A short strut passes the push and pull of an electric actuator to a helicopter's swashplate: 1.5 kN in normal work and 3 kN at peak. Each end holds a bought spherical bearing with an outer ring of 16 mm diameter and 5 mm width, pressed in, with 30 mm between centres; the lower one works in a fork whose slot is 8 mm wide and ends 13 mm below the pin, and the strut leans up to 6° toward the slot's walls. It is exposed to damp air and grease, and 144 are needed a year.

With two bearings of the same width, the link can be a flat plate. I laser-cut it from 5 mm stainless 304, as thick as the bearing rings, and ream the two holes to 15.98 mm so that the rings press in with 0.02 mm of grip.

The outline is a plain slot shape 22 mm wide, which leaves 3 mm round each ring. At peak that section sees 3,000 / (2 × 3 × 5) = 100 MPa, about half the yield of 304.

The fork limits the size both ways. The 11 mm end radius stays 2 mm off the slot's floor. When the link leans by 6°, its lower edge moves 2.5 + 1.1 = 3.6 mm from the middle, and the wall is at 4 mm. A 6 mm plate would touch.

The part in CadQuery (millimetres):

```python
"""Actuator link."""

import cadquery as cq

SIDES = (-1, 1)  # the link's two ends
PIN_GRIP = 0.02

EYE_D, EYE_BORE, EYE_T, ACTUATOR_LINK_L = 22, 16, 5, 30

link = (
    cq.Workplane("XY")
    .slot2D(ACTUATOR_LINK_L + EYE_D, EYE_D)
    .extrude(EYE_T)
    .faces(">Z")
    .workplane(origin=(0, 0, EYE_T))
    .pushPoints([(side * ACTUATOR_LINK_L / 2, 0) for side in SIDES])
    .hole(EYE_BORE - PIN_GRIP)
)

result = link
```
